All connections on top of a robot's forearm go through this piece, seen through a window in the cover. We need 3,000 a year.

x runs forward from the elbow axis. Supports lie level up to x 68, then fall 14.5°; the cover's roof runs 3 mm above them, but only 2 mm at the bend, which it rounds off. Its window spans x −44 to 183, 56 wide, with rear corners of radius 22. Supports take M4 at x 8 and 58, y ±22. On the slope, 111 mm from the bend, a stay takes M3 at y ±22. Cover bosses, Ø10, come down to the stay at 113 mm, y ±35.

Fit these: on the level, a swivelling M32 conduit gland at (−19, 0), whose conduit pulls as the arm moves, and an M22 lamp at (33, −8); on the slope, two M12 and one M10 air unions, an M12 button, a 15 pin D-sub whose 10.7×27.5 rear enters from outside, screws 33.3 apart, and a network socket for a 16×18 opening, screws 27 apart.

The plate follows its supports with one 14.5° bend and closes the window from below. There are 3 mm under the roof, so 1.9 mm steel leaves about 1 mm. At the bend there are only 2 mm, of which the plate leaves 0.1 mm, and paint and tolerances use that up. A bend round enough to clear the roof would sink into the supports. So the cover's designer is asked to relieve the roof by 0.5 mm from below, from x 60 to 76, in a strip 7 mm wide beside each long edge of the window. That makes the gap 0.6 mm; without the relief the cover can bear on the bend. The plate is 66 mm wide and overlaps the window by 5 mm a side, so no gap shows; its rear corners are rounded to 24 mm to follow the opening.

The gland's pull is taken on the level part, close to the four M4 screws. On the slope the unions and button stand in two rows, 27 and 51 mm from the bend and 12 mm either side of the middle. The D-sub follows at 74 mm and the network socket at 94, both across the plate. The D-sub's opening is 12×29 mm, so the socket drops in from outside with its wiring side first.

Two 13 mm holes at the front corners, open at the edges, let the cover's bosses through. DC01 is laser cut, bent and painted, since this face is seen. The paint is masked on the underside round the four M4 holes: the motors' 200 V leads pass through the gland, and the plate is earthed through its supports.

The model, in FreeCAD:

```python
"""User plate."""

import math
import FreeCAD as App
import Part
from FreeCAD import Vector

CLEAR = {3: 3.4, 4: 4.5, 5: 5.5, 8: 9}
SHEET = 1.9


def both_sides(*spots):
    return [(x, side * y) for x, y in spots for side in (1, -1)]


def corners(length, width, centre=(0, 0)):
    return [(centre[0] + a * length / 2, centre[1] + b * width / 2) for a, b in ((1, 1), (-1, 1), (-1, -1), (1, -1))]


def tan(angle):
    return math.tan(math.radians(angle))


CONDUIT_THREAD = 32
ROOF_KNEE, ROOF_ANGLE = 68, 14.5
DIMPLE_BOSS_D = 10
SUPPORT_X = 33
SUPPORT_PITCH = 50
USER_Z, USER_W, USER_REAR, USER_RUN = 449.5, 66, -47, 124
USER_SLOPE = App.Placement(Vector(ROOF_KNEE, 0, USER_Z), App.Rotation(Vector(0, 1, 0), ROOF_ANGLE))
SWIVEL_AT, LAMP_AT = (-19, 0), (SUPPORT_X, -8)
USER_AIR_6, USER_AIR_4, BUTTON_AT, USER_DSUB, USER_LAN = [(27, 12), (51, 12)], (27, -12), (51, -12), (74, 0), (94, 0)
USER_SCREWS, USER_FRONT_SCREWS, ROOF_SCREWS = corners(SUPPORT_PITCH, 44, (SUPPORT_X, 0)), both_sides((111, 22)), both_sides((113, 35))
AIR_THREAD = {4: 10, 6: 12}
LAMP_THREAD = 22
BUTTON_THREAD = 12
PANEL_PLAY = 0.3
DSUB_CUTOUT = (12, 29)
DSUB_PITCH = 33.3
LAN_CUTOUT, LAN_PITCH = (16, 18), 27  # RJ45 coupler


def on_slope(run):
    spot = USER_SLOPE.multVec(Vector(run, 0, 0))
    return spot.x, spot.z


def socket_screws(spot, pitch):
    return [(spot[0], spot[1] + side * pitch / 2) for side in (1, -1)]


USER_PLATE_PATH = [(USER_REAR, USER_Z), on_slope(0), on_slope(USER_RUN)]


def holes(d, at):
    return [Part.makeCylinder(d / 2, 3 * SHEET, Vector(x, y, -SHEET)) for x, y in at]


def block(length, width, at):
    return Part.makeBox(length, width, 3 * SHEET, Vector(at[0] - length / 2, at[1] - width / 2, -SHEET))


def bend_angles(path):
    """The turn at each corner of a sheet's path; positive is toward the side that has the thickness."""
    ways = [math.degrees(math.atan2(b[1] - a[1], b[0] - a[0])) for a, b in zip(path, path[1:])]
    return [(after - before + 180) % 360 - 180 for before, after in zip(ways, ways[1:])]


def bent_strip(path, thickness, width):
    """Sheet whose underside follows a path of (x, z); the inner radius of each bend is one thickness."""
    under, turns = [Vector(x, -width / 2, z) for x, z in path], [0, *bend_angles(path), 0]
    ways = [(b - a).normalize() for a, b in zip(under, under[1:])]
    over = [p + (Vector(-w.z, 0, w.x) - w * tan(turn / 2)) * thickness for p, w, turn in zip(under, [ways[0], *ways], turns)]
    side = Part.Face(Part.makePolygon(under + over[::-1] + [under[0]]))
    strip = side.extrude(Vector(0, width, 0))
    for low, high, turn in list(zip(under, over, turns))[1:-1]:
        for corner, outside in ((low, turn > 0), (high, turn < 0)):
            middle = Vector(corner.x, 0, corner.z)
            bend = [e for e in strip.Edges if (e.CenterOfMass - middle).Length < 0.01]
            strip = strip.makeFillet(thickness * (2 if outside else 1), bend)
    return strip


def user_cutouts(air_6, air_4, dsub, lan):
    """Holes for three air unions, the D-sub socket and the network socket."""
    tools = holes(AIR_THREAD[6] + PANEL_PLAY, air_6)
    tools += holes(AIR_THREAD[4] + PANEL_PLAY, [air_4])
    for spot, cutout, pitch in ((dsub, DSUB_CUTOUT, DSUB_PITCH), (lan, LAN_CUTOUT, LAN_PITCH)):
        tools.append(block(*cutout, spot))
        tools += holes(CLEAR[3], socket_screws(spot, pitch))
    tools.append(block(CLEAR[3] - 0.8, DSUB_PITCH, dsub))  # the D-sub's screw holes open into its cut-out
    return tools


plate = bent_strip(USER_PLATE_PATH, SHEET, USER_W)
rear_corners = [e for e in plate.Edges if abs(e.CenterOfMass.x - USER_REAR) < 0.01 and e.Length < 2 * SHEET]
plate = plate.makeFillet(24, rear_corners)

flat_tools = holes(CONDUIT_THREAD + PANEL_PLAY, [SWIVEL_AT])
flat_tools += holes(LAMP_THREAD + PANEL_PLAY, [LAMP_AT])
flat_tools += holes(CLEAR[4], USER_SCREWS)
plate = plate.cut([tool.translated(Vector(0, 0, USER_Z)) for tool in flat_tools])

slope_tools = user_cutouts(USER_AIR_6, USER_AIR_4, USER_DSUB, USER_LAN)
slope_tools += holes(BUTTON_THREAD + PANEL_PLAY, [BUTTON_AT])
slope_tools += holes(CLEAR[3] + 0.4, USER_FRONT_SCREWS)
slope_tools += holes(DIMPLE_BOSS_D + 3, ROOF_SCREWS)
plate = plate.cut([tool.transformed(USER_SLOPE.toMatrix()) for tool in slope_tools])

result = plate.removeSplitter()
Part.show(result)
```
